A robot's head, about 1.5 kg with its neck, is turned by a small upright drive, and this piece carries the neck on it. The drive's output face looks up. It is the end of a 22 mm pilot that stands 2.5 mm out of the fixed housing, and it has four M2.5 screws and two 3.5 mm pins, 4 mm proud, on a 14 mm circle. The neck is a plastic shell in a front and a back half, which close round the piece and are screwed to it from outside with two M3 screws each, 26 mm apart and 4 mm above the output face, against faces 24 mm in front of and behind the axis. The drive gives up to 10 N m, and 500 are needed a year.

Bolting the plastic neck straight to the drive would put 10 / 0.014 = 0.7 kN on each pin, or about 51 MPa on a seat of 3.5 x 4 mm. Plastic would creep there and the head would work loose. A metal block takes that load and hands it on further out.

I mill it from 6061-T6: 38 x 48 mm and 9.5 high, with 2 mm corners. A recess 1.5 mm deep fits over the drive's pilot, and leaves 1 mm between the block and the fixed housing. The M2.5 screws bear on 2.5 mm of metal with their heads sunk, so they are driven from above before the neck goes on.

The front and back faces have two M3 threads each. There, 48 mm apart, the 10 N m becomes a pair of forces of about 210 N, shared by two screws at each end. The halves close on the block from front and back, so the neck comes off while the drive stays untouched.

The part in build123d (millimetres):

```python
"""Neck hub. The drive's screws and pins bear on metal; the neck's two halves are screwed to its ends.
Heights count from the ground under the robot: the drive's output face is z = NECK_Z. The front is -y."""

import math
from dataclasses import dataclass, replace
from build123d import *

NECK_Z = 1425
DRAFT, PIN_DRAFT, SHUT_OFF = (math.tan(math.radians(angle)) for angle in (1, 0.6, 3.5))
LEAD_IN = 0.4
HOME = Pos(0, 0, 0)
UNIT = {"x": Vector(1, 0, 0), "y": Vector(0, 1, 0), "z": Vector(0, 0, 1)}


def spot(axis, along, u, v):
    """A point of a sketch square to that axis. Sketches read (y, z) on x, (x, z) on y and (x, y) on z."""
    return Vector(*{"x": (along, u, v), "y": (u, along, v), "z": (u, v, along)}[axis])


def polar(radius, angle):
    return radius * math.cos(math.radians(angle)), radius * math.sin(math.radians(angle))


def circle_of(diameter, count, start):
    return tuple(polar(diameter / 2, start + 360 * k / count) for k in range(count))


def both(*spots):
    """The spots and their mirror images across u = 0."""
    return tuple((s * u, *rest) for u, *rest in spots for s in (1, -1))


def closed(runs):
    """A face from (start, middle or None, end) corners, joined by straight lines."""
    edges = []
    for (a, m, b), (c, _, _) in zip(runs, runs[1:] + runs[:1]):
        if m is not None:
            edges.append(Edge.make_three_point_arc(a, m, b))
        if (c - b).length > 1e-6:
            edges.append(Edge.make_line(b, c))
    return Face(Wire(edges))


def outline(*corners):
    """A polygon of (u, v) or (u, v, corner radius)."""
    points, runs = [Vector(c[0], c[1]) for c in corners], []
    for k, (p, c) in enumerate(zip(points, corners)):
        if len(c) == 2 or not c[2]:
            runs.append((p, None, p))
            continue
        a, b = (points[k - 1] - p).normalized(), (points[(k + 1) % len(points)] - p).normalized()
        half = math.acos(a.dot(b)) / 2
        runs.append((p + a * (c[2] / math.tan(half)), p + (a + b).normalized() * (c[2] / math.sin(half) - c[2]), p + b * (c[2] / math.tan(half))))
    return closed(runs)


def box(u0, u1, v0, v1, r=0):
    return outline((u0, v0, r), (u1, v0, r), (u1, v1, r), (u0, v1, r))


def sketch_plane(axis, along):
    return Plane(spot(axis, along, 0, 0), x_dir=spot(axis, 0, 1, 0), z_dir=UNIT[axis] * (-1 if axis == "y" else 1))


def prism(axis, a, b, face):
    return Solid.extrude(sketch_plane(axis, a) * face, UNIT[axis] * (b - a))


def rod(axis, a, b, d, u=0, v=0):
    return Solid.make_cylinder(d / 2, abs(b - a), Plane(spot(axis, min(a, b), u, v), z_dir=UNIT[axis]))


def pad(axis, a, b, *faces):
    add([prism(axis, a, b, f) for f in faces])


def holes(axis, a, b, d, *spots, at=HOME):
    add([at * rod(axis, a, b, d, u, v) for u, v in spots or [(0, 0)]], mode=Mode.SUBTRACT)


def spun(*profile):
    """A solid of revolution about z from (diameter, z) or (diameter, z, corner radius)."""
    return Solid.revolve(Plane.XZ * outline(*((p[0] / 2, *p[1:]) for p in profile)), 360, Axis.Z)


def seat(axis, mouth, floor, d, u=0, v=0, at=HOME):
    """A bore for a fit, with a lead-in at its mouth."""
    depth = abs(floor - mouth)
    tool = spun((0, 0), (d + 2 * LEAD_IN, 0), (d, LEAD_IN), (d, depth), (0, depth))
    add(at * Plane(spot(axis, mouth, u, v), z_dir=UNIT[axis] * (floor - mouth)).location * tool, mode=Mode.SUBTRACT)


THREADS = {2: (0.4, 2.4, 3.8, 4.3, 1.5), 2.5: (0.45, 2.9, 4.5, 5.1, 2), 3: (0.5, 3.4, 5.5, 6.1, 2.5), 4: (0.7, 4.5, 7, 7.5, 3),
           5: (0.8, 5.5, 8.5, 9, 4), 6: (1, 6.6, 10, 11, 5), 8: (1.25, 9, 13, 15, 6), 2.9: (1.06, 3.4, 5.6, 6.1, 2)}
TAPPING = 2.9
TAPPING_PILOT = 2.3


@dataclass(frozen=True)
class Screws:
    """Equal screws along an axis. Their heads bear at `head` and look toward `way`; `grip` of clearance hole lies under them."""
    m: float
    length: float
    axis: str
    way: int
    head: float
    grip: float
    spots: tuple
    sunk: bool = False  # countersunk, with the top of the head at `head`
    button: bool = False

    @property
    def size(self):
        return f"{'M' * (self.m != TAPPING)}{self.m}x{self.length}"

    @property
    def kind(self):
        return ("Tapping screw", "TAPPING") if self.m == TAPPING else ("Countersunk screw", "ISO10642") if self.sunk else ("Button screw", "ISO7380") if self.button else ("Screw", "ISO4762")

    def rods(self, d, low, high):
        return [rod(self.axis, self.head + self.way * low, self.head + self.way * high, d, u, v) for u, v in self.spots]

    def cones(self, d, start, end, grows=1):
        """As rods, with draft from the start on."""
        way, length = UNIT[self.axis] * self.way * (end - start), abs(end - start)
        return [Solid.make_cone(d / 2, d / 2 + grows * length * PIN_DRAFT, length, Plane(spot(self.axis, self.head + self.way * start, u, v), z_dir=way)) for u, v in self.spots]

    def raised(self, *lengths):
        """The screws as they sit on spacers of these lengths."""
        return [replace(self, head=self.head + self.way * length, spots=(at,), sunk=True) for at, length in zip(self.spots, lengths)]

    def places(self):
        return [Plane(spot(self.axis, self.head, u, v), z_dir=UNIT[self.axis] * self.way).location for u, v in self.spots]


def counterbore(screws, well=20, at=HOME):
    _, clear, _, bore, _ = THREADS[screws.m]
    add([at * r for r in screws.rods(clear, -screws.grip, 0)], mode=Mode.SUBTRACT)
    if well:
        add([at * r for r in screws.rods(bore, 0, well)], mode=Mode.SUBTRACT)


def tapped(screws, at=HOME, through=0):
    """The thread that the screws enter, drilled four pitches past their tips."""
    tapping = screws.m == TAPPING
    depth = screws.length + (through or (1.5 if tapping else 4 * THREADS[screws.m][0]))
    add([at * r for r in screws.rods(TAPPING_PILOT if tapping else screws.m, -depth, -screws.grip)], mode=Mode.SUBTRACT)


SMALL_PLUG = (13.6, 5.2, 9, 12)


@dataclass(frozen=True)
class Drive:
    name: str
    d: int
    length: float
    wall: float
    roller: tuple      # crossed roller bearing: bore, outside, width
    nose: int          # pilot in the link that holds the drive
    plate: int         # thickness of that link's ring
    mount: tuple       # screws through ring and housing into the reducer: thread, length, circle, count
    pilot: int         # pilot in the driven link
    out: tuple         # screws through link and flange into the reducer's output, and the link's thickness under their heads; the tips stay 1.1 or more from the gears
    tie: tuple         # screws through cap, shield and stator into the reducer
    gear_end: int      # back of the reducer
    stator: tuple      # bore, front, back
    shield: float      # front of the end shield
    tube: int
    shaft: int
    gearing: str
    teeth: tuple       # planetary: module, ring, first sun, second sun; strain wave: flexspline, circular spline
    motor: tuple       # rated and peak N m, rpm, peak A
    grams: tuple       # stator, magnet ring, reducer case, its output, its input, roller bearing
    brake: bool = False
    ribs: tuple = ()   # front of the first groove, count, how far the fins stand proud
    pins: tuple = (0,)  # spring pins between the output's screws, which carry the torque: diameter, angles
    rows: int = 1      # crossed roller bearings side by side
    carrier: float = 5  # thickness of the reducer's output plate
    nest: float = 0    # how far the plate's hub reaches into the flange
    collar: int = 0    # diameter of a separate bearing housing, where the bearing is too large for the motor's
    plug: tuple = SMALL_PLUG

    @property
    def ratio(self):
        if self.gearing == "strain wave":
            return self.teeth[0] // (self.teeth[1] - self.teeth[0])
        _, ring_gear, first, second = self.teeth
        return round((1 + ring_gear / first) * (1 + ring_gear / second), 2)

    @property
    def flat(self):
        """The reducer nests inside the rotor."""
        return self.d > 2 * self.length

    @property
    def bore(self):
        return self.d - 2 * self.wall

    @property
    def roller_end(self):
        return -LIP_END - self.rows * self.roller[2]

    @property
    def carrier_end(self):
        return self.roller_end - self.carrier

    @property
    def shoulder(self):
        return -NOSE_GAP - self.plate

    @property
    def floor(self):
        return min(self.shoulder - (3 if self.plate > 7 else 2.5), self.roller_end - 1)

    @property
    def housing_end(self):
        return self.shield - SPIGOT

    @property
    def board_z(self):
        return self.shield - SHIELD

    @property
    def room(self):
        """Bore of the cap."""
        return 76 if self.flat else max(self.tie[2] - 8, self.board[0] + 1)

    @property
    def board(self):
        return LEG_BOARD if self.gearing == "planetary" else ARM_BOARD

    @property
    def ball(self):
        return BALL_BEARINGS[f"68{(10, 12, 15).index(self.shaft):02d}"]

    @property
    def hub(self):
        """Bore of the magnet ring."""
        return self.stator[0] - 9

    @property
    def lead_y(self):
        """Where an arm motor's leads pass the shield."""
        return -min(self.room / 2 - 2.7, self.board[0] / 2)

    @property
    def link_eye(self):
        """The hole in the driven link. It passes the next drive's plug; where none has to pass, as in the neck, it is only about as wide as the drive's own cable hole."""
        return self.tube - 0.5 if self.flat or self in (CALF, WRIST) else math.ceil(math.hypot(*self.plug[:2]))

    @property
    def mount_screws(self):
        m, length, circle, count = self.mount
        return Screws(m, length, "z", 1, -NOSE_GAP - m, self.plate - m + self.shoulder - self.floor, circle_of(circle, count, 180 / count))

    def out_screws(self, longer=0):
        m, length, circle, count, under = self.out
        under += longer
        return Screws(m, length + longer, "z", 1, under, under - self.roller_end - self.nest, circle_of(circle, count, 180 / count))

    @property
    def pin_spots(self):
        return [polar(self.out[2] / 2, angle) for angle in self.pins[1:]]

    @property
    def pin_length(self):
        return 2 * math.floor((PIN_PROUD - max(self.carrier_end + PIN_FLOOR, self.roller_end + self.nest - 5)) / 2)

    @property
    def port_face(self):
        """Distance of the socket's mouth from the axis: its corners stay inside the cap."""
        return 50 if self.flat else round(math.sqrt(self.d ** 2 - self.plug[0] ** 2) / 2, 1)

    @property
    def tie_screws(self):
        m, length, circle, count = self.tie
        face = self.floor - CASE_FLANGE if self.flat else self.gear_end
        grip = length - (6 if self.flat else 4)
        return Screws(m, length, "z", -1, face - grip, grip, circle_of(circle, count, 15 if self.flat else 30))

    @property
    def case_screws(self):
        """One between each two tie screws, and a size larger. They hold the reducer's case on the housing's floor, so that the tie screws pull on the housing and not on the rotor's bearings."""
        count, grip = self.tie[3], self.shoulder - self.floor
        return Screws(4 if self.flat else 3, 2 * math.ceil((grip + 5.5) / 2), "z", 1, self.shoulder, grip, circle_of(self.mount[2], count, 90), True)

    @property
    def board_screws(self):
        return Screws(2, 6, "z", -1, self.board_z - BOARD, BOARD, circle_of(self.board[2], 2, 0))

    @property
    def brake_screws(self):
        return Screws(2.5, 8, "z", -1, self.shield - 4, 4, circle_of(BRAKE_CIRCLE, 2, 90))

    def torque(self, k):
        return round(self.motor[k] * self.ratio * (0.92 if self.gearing == "planetary" else 0.7))


NOSE_GAP, LIP_END, RECESS = 2.5, 4, 1.5
SPIGOT = 1.5
SHIELD = 8
CASE_FLANGE = 8
BOARD = 1.6
PIN_PROUD = 4
PIN_FLOOR = 1
ARM_BOARD, LEG_BOARD = (42, 12, 34, 7), (62, 14, 54, 0)  # outside, hole, screw circle, notch for the motor's leads
BRAKE_CIRCLE = 30
BALL_BEARINGS = {"6800": (10, 19, 5), "6801": (12, 21, 5), "6802": (15, 24, 5), "6902": (15, 28, 7)}
CALF = Drive("Calf", 80, 58, 2, (40, 51, 5), 56, 7, (4, 10, 66, 4), 38, (4, 16, 30, 6, 3.5), (2.5, 30, 70, 3), -25.5, (48, -26.5, -39.5), -40.5, 8, 12,
             "planetary", (0.5, 116, 32, 28), (0.9, 2.6, 1800, 16), (210, 45, 210, 150, 2, 27), pins=(3.5, 60, 120, 240, 300), carrier=4.5)
ELBOW = Drive("Elbow", 66, 76, 2, (30, 41, 5), 45, 6, (3, 16, 55, 4), 29, (3, 21, 22, 6, 2.5), (2.5, 50, 57, 3), -26, (36, -28, -46), -57, 8, 12,
              "strain wave", (160, 162), (0.3, 0.62, 3200, 6), (180, 35, 110, 40, 24, 21), brake=True, pins=(3.5, 0, 180), rows=2)
WRIST = Drive("Forearm", 55, 58, 1.5, (20, 31, 5), 35, 6, (3, 10, 44, 4), 22, (2.5, 16, 14, 4, 2.5), (2.5, 35, 48, 3), -23, (33, -24, -38), -39, 6, 10,
              "strain wave", (100, 102), (0.12, 0.29, 3000, 3), (90, 20, 75, 20, 14, 15), pins=ELBOW.pins, carrier=7)


def facing(origin, z, y):
    """The place of a drive whose output looks along z, with its cable port toward y."""
    return Plane(origin, x_dir=Vector(y).cross(Vector(z)), z_dir=z).location


def pin_holes(drive, a, b, at=HOME):
    if drive.pin_spots:
        holes("z", a, b, drive.pins[0], *drive.pin_spots, at=at)


def driven_by(drive, at, deep, longer=0):
    """In a link: the pilot recess, the screws, the pins and the cable hole on a drive's output."""
    screws = drive.out_screws(longer)
    seat("z", -RECESS, 0, drive.pilot, at=at)
    counterbore(replace(screws, grip=screws.head), 0 if longer else deep - screws.head, at)
    holes("z", 0, deep, drive.link_eye, at=at)
    pin_holes(drive, 0, PIN_PROUD + 1, at)


NECK = facing((0, 0, NECK_Z), (0, 0, 1), (0, 1, 0))
NECK_HUB = (19, 24, 8)
NECK_HUB_SCREWS = [Screws(3, 8, "y", s, s * (NECK_HUB[1] + 2.5), 2.5, both((13, NECK_Z + 4))) for s in (-1, 1)]

wide, deep, high = NECK_HUB
with BuildPart() as part:
    pad("z", NECK_Z - RECESS, NECK_Z + high, box(-wide, wide, -deep, deep, 2))
    driven_by(WRIST, NECK, high)
    for screws in NECK_HUB_SCREWS:
        tapped(screws)

result = part.part
```
